Design the part that spaces one row of 15 rollers in a self-aligning bearing on a vibrating screen. Two are used in each bearing, back to back at mid-plane, and they must turn independently: 4,000 a year.

From the bearing's centre:
- Rollers: 51 mm thick, 49 mm long, profile radius 167 mm, corners 2.5 mm. Their middles are 145.43 mm out, on lines leaning 12.5 degrees from mid-plane, with their axes square to those lines.
- Outer ring: a hard, ground sphere of 171 mm radius, with a 320 mm opening through which your part must enter edgewise. Three 12 mm grease holes, countersunk to 15 mm, open at mid-plane.
- Inner ring: a centre rib of 260 mm diameter.

The rollers go in afterwards, one at a time along their own axes, from the side away from mid-plane. They must stay put when the set is swung out of the outer ring. Shaking is 35 m/s², and its force on your part shouldn't land on the loaded rollers. Temperature reaches 120 °C.

Rollers that enter along their axes call for a comb, with pockets open at one end. Fifteen pockets leave prongs 7.2 mm thick at the rollers' middle. The pockets copy the barrel with 0.4 mm of play, so their hollow walls stop a roller dropping outward. The prongs reach 12.2 mm past its middle, and 12.7 mm at the pocket's sides, where the pocket is 0.08 mm a side tighter than the roller's thickest part, which makes it snap in.

To keep the shaking off the rollers, a rim of 170.7 mm radius runs on the outer sphere. Its 0.3 mm gap halves at 120 °C, as brass outgrows steel. Cold, the gap is at its widest, and the pockets' play has to exceed it: with 0.25 mm of play the cage would land on the rollers, loaded ones among them, before the rim touched. The play in turn sets the prongs' reach, since at 10 mm the pocket's mouth would be 0.07 mm a side wider than the roller, and nothing would snap. At 341 mm the rim is too wide for the opening, so two flats 316 mm apart let it through. The prongs' tips draw in to 306 mm across, because at 308 mm prongs this long would catch the opening by 0.35 mm as the cage goes in beside the inner ring. The rim's back edge is set back 1 mm from mid-plane, which leaves a grease channel between the two cages.

Leaded brass CC754S runs well on hard steel and mills cleanly. The blank is a chill-cast ring, turned all over, then milled on a leaning index fixture. The 265 mm bore clears the centre rib by 2.5 mm.

The model, in FreeCAD:

```python
"""Cage."""

import FreeCAD as App
import Part
from FreeCAD import Vector
from math import asin, cos, pi, radians, sin, sqrt, tan

OUTSIDE = 380
WIDTH = 126
SPHERE = 171  # radius of the outer raceway, and of the arc of each inner one
CONTACT = 12.5  # contact angle
CLEARANCE = 0.28  # radial, class C4 of ISO 5753
ROLLERS = 15  # in each row
ROLLER_D, ROLLER_L, ROLLER_CORNER = 51, 49, 2.5
BARREL = 167  # radius of the roller's profile
GAP = CLEARANCE / 4 * cos(radians(CONTACT))  # at each contact
PITCH = SPHERE - GAP - ROLLER_D / 2  # from the bearing's centre to a roller's
BACK_Z, CAGE_BORE_R = 0.1, 132.5  # the halves turn freely on each other and clear the centre rib
RIM_R, RIM_Z = SPHERE - 0.3, 10  # the rim runs in the outer raceway, and is still free at 150 C
CHANNEL_Z = 1  # the rims part under the oil holes, and lead the grease round to the flats
PRONG_ROOT_R, PRONG_FILLET = 157.5, 1.2
PRONG_KNEE, PRONG_TIP_R = (156, 35), 153  # the tips draw in to pass the outer ring's throat
PRONG_REACH = 12.2  # past the rollers' middle: the prongs spring 0.08 a side to let a roller in, and then keep it
POCKET_PLAY, POCKET_CORNER = 0.4, 2.7  # all round a roller, and more than the rim's gap, so that the rim carries the cage even when cold; the pocket's walls and floor have the roller's form, and hold its skew to about 1.5 degrees
FLAT_R = 158  # two flats let the rim pass the outer ring's throat


def leg(hypotenuse, side):
    return sqrt(hypotenuse**2 - side**2)


def on_rib(r, along):
    """(r, z) of a point on a flank that is parallel to the rollers' ends."""
    return r, r * tan(radians(CONTACT)) + along / cos(radians(CONTACT))


def seat(pocket):
    """The place of a roller in its cage: x along the contact line, z along the roller."""
    return (
        App.Placement(Vector(0, 0, 0), App.Rotation(Vector(0, 0, 1), pocket * 360 / ROLLERS))
        * App.Placement(Vector(0, 0, 0), App.Rotation(Vector(0, 1, 0), -CONTACT))
        * App.Placement(Vector(PITCH, 0, 0), App.Rotation())
    )


PRONG_TIP = on_rib(PRONG_TIP_R, PRONG_REACH)


def polyline(*points):
    """Straight edges through points given as (r, z)."""
    return Part.makePolygon([Vector(r, 0, z) for r, z in points])


def arc(*points):
    """An arc through three points given as (r, z)."""
    return Part.Arc(*[Vector(r, 0, z) for r, z in points]).toShape()


def turn(*outline):
    """The solid of revolution of a closed outline."""
    face = Part.Face(Part.Wire(list(outline)))
    return face.revolve(Vector(0, 0, 0), Vector(0, 0, 1), 360)


def barrel(z, play=0):
    """(r, z) of a point on the roller's profile, or so far outside it."""
    return ROLLER_D / 2 - BARREL + leg(BARREL + play, z), z


def make_roller(play=0, corner=ROLLER_CORNER):
    """With play, the room for it in the cage."""
    z = ROLLER_L / 2 + play
    # the corner's arc touches both the end and the profile
    corner_r, corner_z = barrel(z - corner, play - corner)
    slope = asin(corner_z / (BARREL + play - corner))
    touch_z = (BARREL + play) * sin(slope)
    middle = (slope + pi / 2) / 2
    middle_r, middle_z = corner_r + corner * cos(middle), corner_z + corner * sin(middle)
    return turn(
        polyline((corner_r, z), (0, z), (0, -z), (corner_r, -z)),
        arc((corner_r, -z), (middle_r, -middle_z), barrel(-touch_z, play)),
        arc(barrel(-touch_z, play), barrel(0, play), barrel(touch_z, play)),
        arc(barrel(touch_z, play), (middle_r, middle_z), (corner_r, z)),
    )


heel, toe, root = (leg(RIM_R, CHANNEL_Z), CHANNEL_Z), (leg(RIM_R, RIM_Z), RIM_Z), (PRONG_ROOT_R, RIM_Z)
rim_middle = (leg(RIM_R, RIM_Z / 2), RIM_Z / 2)
room = make_roller(POCKET_PLAY, POCKET_CORNER)
cage = turn(
    polyline(
        toe,
        root,
        PRONG_KNEE,
        PRONG_TIP,
        on_rib(CAGE_BORE_R, PRONG_REACH),
        (CAGE_BORE_R, BACK_Z),
        (PRONG_ROOT_R, BACK_Z),
        heel,
    ),
    arc(heel, rim_middle, toe),
)
root_edges = [
    edge
    for edge in cage.Edges
    if isinstance(edge.Curve, Part.Circle)
    and abs(edge.Curve.Radius - PRONG_ROOT_R) < 1e-5
    and abs(edge.Curve.Center.z - RIM_Z) < 1e-5
]
cage = cage.makeFillet(PRONG_FILLET, root_edges)
for pocket in range(ROLLERS):
    room.Placement = seat(pocket)
    cage = cage.cut(room)
cage = cage.common(Part.makeBox(2 * FLAT_R, OUTSIDE, WIDTH, Vector(-FLAT_R, -OUTSIDE / 2, -WIDTH / 2)))

result = cage.removeSplitter()
Part.show(result)
```
